- End cover of a motor housing on a camera gimbal. Behind it lies the plug by which the camera head is disconnected, so it comes off for service.
- Datum: the housing's axis.
- Housing's end: flat ring, 46 mm outside and 42 inside.
- Two bosses in it, 18.5 mm either side of the axis, take 2.2 mm thread-cutting screws, 6.5 mm long, heads 4.2 mm across.
- In plain view, next to printed and painted housings.
- Dust and weather; no load.
- It adds to the moving mass, so light is good.
- 100 a year.

Nothing loads this cover, so mass, looks and price decide. It is printed in PA12 like the housing it closes, in the same batch of powder and with the same paint, so the surfaces match and no tool is needed.

It is a plain disc, 46 mm across to follow the housing, and 2 mm thick. That leaves 4.5 mm of each screw in its boss. The outer edge has a 1 mm chamfer, which leaves 1 mm of straight rim, thick enough to print cleanly.

Two 2.6 mm holes match the bosses. The screw heads end 1.4 mm inside the chamfer, so they sit on flat material. Two screws are enough for a disc this small, and make the plug quick to reach.

The part in CadQuery (millimetres):

```python
"""Roll cover."""

import cadquery as cq

ROLL_D = 46
COVER_T = 2
CLEAR = {2: 2.4, 2.2: 2.6, 2.5: 2.9, 2.9: 3.3, 3: 3.4, 4: 4.5, 5: 5.5, 6: 6.6}
SIDES = (-1, 1)

ROLL_COVER_X = ROLL_D / 2 - 4.5
d = ROLL_D
screws = [(i * ROLL_COVER_X, 0) for i in SIDES]

result = (
    cq.Workplane("XY")
    .circle(d / 2)
    .extrude(COVER_T)
    .faces(">Z")
    .edges()
    .chamfer(1)
    .faces(">Z")
    .workplane(origin=(0, 0, COVER_T))
    .pushPoints(screws)
    .hole(CLEAR[2.2])
)
```
